Inside a multi-function meter, a rotor carries three wipers over the main board when the user turns the knob. Heights are measured forward from the board.
- Knob: a 6.4 mm square with one corner cut, ending at height 2.1 mm. A 2.2 mm screw enters it from the board's side; its head is 4.2 mm wide and 1.8 mm high, and may enter a 5.5 mm hole in the board.
- Wipers: 0.15 mm strip, 120° apart, touching tracks at radii of 8.5 and 12.5 mm. They need their seat at height 2 mm and have two 1.2 mm holes each, 2.2 mm apart. They belong to separate circuits.
- A detent disc between heights 3.4 and 5.7 mm must turn along. Its hole is 12.1 mm round with flats 9.7 mm apart.
- Case: floor at height 5.9 mm. Stops between radii 15.6 and 17.6 mm end the travel after 100° and must bear 0.8 N m.
- Make 100,000 a year.

The rotor must insulate three wipers from each other and slide on plastic without sticking. Acetal does both, and injection moulding forms the drive, the hub and the pegs at once.

- The disc is 30.6 mm across and 1.2 mm thick, with its back at the wipers' seat.
- Each wiper sits on two 1.1 mm pegs. They are moulded straight and staked hot into 1.7 mm heads, so no screws are needed.
- In front, a 12 mm hub with flats drives the detent disc. Inside it is the knob's socket, with one corner filled so that it fits one way.
- The socket ends only 0.1 mm short of the disc's back. A 12 mm boss behind it brings the floor under the screw's head to 1.2 mm.
- A lug 6 mm wide reaches out to radius 17.4 mm and meets the stops. At 0.8 N m it presses with 800 / 16.2 = 49 N on about 2.3 mm², or 22 MPa, which acetal bears.

The part in build123d (millimetres):

```python
"""Rotor. Forward is -z and the board's front lies at z = -6.5, so a height h above the board is z = -6.5 - h."""

import math
from build123d import *

POSITIONS = 6
INDEX = 20
TRAVEL = (POSITIONS - 1) * INDEX
OFF_ANGLE = 90 - TRAVEL / 2
DRIVE_W = 6.4
DRIVE_KEY = 3.4
HUB_D = 12
HUB_FLATS = 9.6
LUG_R = 17.4
LUG_W = 6
ROTOR_R, ROTOR_ZS, HUB_ZS = 15.5, (-9.7, -8.5), (-12.3, -8.6, -7.4)
TRACK_RS, WIPER_ANGLES = (8.5, 12.5), (0, 120, 240)
WIPER_T = 0.15
WIPER_ARM = 6.2
WIPER_RISE = 18
WIPER_AT = Pos(sum(TRACK_RS) / 2, -WIPER_ARM * math.cos(math.radians(WIPER_RISE)), ROTOR_ZS[1]) * Rot(Z=90)
PEGS, PEG_D = [(-1.6, -1.1), (-1.6, 1.1)], 1.1
MIN = Align.MIN
MID = Align.CENTER
ON = (MID, MID, MIN)


def block(outline, z0, z1, taper=1, edge=0):
    """The outline at z0, narrowing by its draft toward z1, where its edge may be rounded."""
    start = Plane((0, 0, z0), z_dir=(0, 0, z1 - z0))
    with BuildPart() as solid:
        for face in outline.faces():
            prism = extrude(Pos(Z=z0) * face, abs(z1 - z0), dir=start.z_dir, mode=Mode.PRIVATE).solid()
            add(prism.draft([f for f in prism.faces() if abs(f.normal_at().Z) < 0.5], start, taper) if taper else prism)
        if edge:
            fillet(solid.edges().filter_by_position(Axis.Z, z1 - 0.01, z1 + 0.01), edge)
    return solid.part


def discs(d, *places):
    with BuildSketch() as sketch, Locations(*places):
        Circle(d / 2)
    return sketch.sketch


def slabs(w, h, *places, r=0):
    with BuildSketch() as sketch, Locations(*places):
        RectangleRounded(w, h, r) if r else Rectangle(w, h)
    return sketch.sketch


def area(x0, x1, y0, y1):
    return slabs(x1 - x0, y1 - y0, ((x0 + x1) / 2, (y0 + y1) / 2))


def drive(play=0):
    """A square with one corner cut, so that it fits one way."""
    return slabs(DRIVE_W + 2 * play, DRIVE_W + 2 * play, (0, 0)) - Rot(Z=45) * area(DRIVE_KEY + play, DRIVE_W, -DRIVE_W, DRIVE_W)


def hub(by=0):
    return discs(HUB_D + 2 * by, (0, 0)) & slabs(HUB_FLATS + 2 * by, 2 * HUB_D, (0, 0))


staked = True

front, back = ROTOR_ZS
lug = Rot(Z=OFF_ANGLE) * area(0, LUG_R + 1, -LUG_W / 2, LUG_W / 2) & discs(2 * LUG_R, (0, 0))
with BuildPart() as rotor:
    add(block(discs(2 * ROTOR_R - 0.4, (0, 0)) + lug, front, back, 0))
    add(block(hub(), front, HUB_ZS[0], 0, 0.4))
    add(block(discs(HUB_D, (0, 0)), back, HUB_ZS[2], 0))
    add(block(drive(0.05), HUB_ZS[0], HUB_ZS[1], 0.5), mode=Mode.SUBTRACT)
    Hole(1.2)
    with Locations(*[Rot(Z=a) * WIPER_AT * Pos(*p) for a in WIPER_ANGLES for p in PEGS]):
        Cylinder(PEG_D / 2, WIPER_T if staked else 1.35, align=ON)
        if staked:
            with Locations((0, 0, WIPER_T)):
                Cylinder(0.85, 0.5, align=ON)

result = rotor.part
```
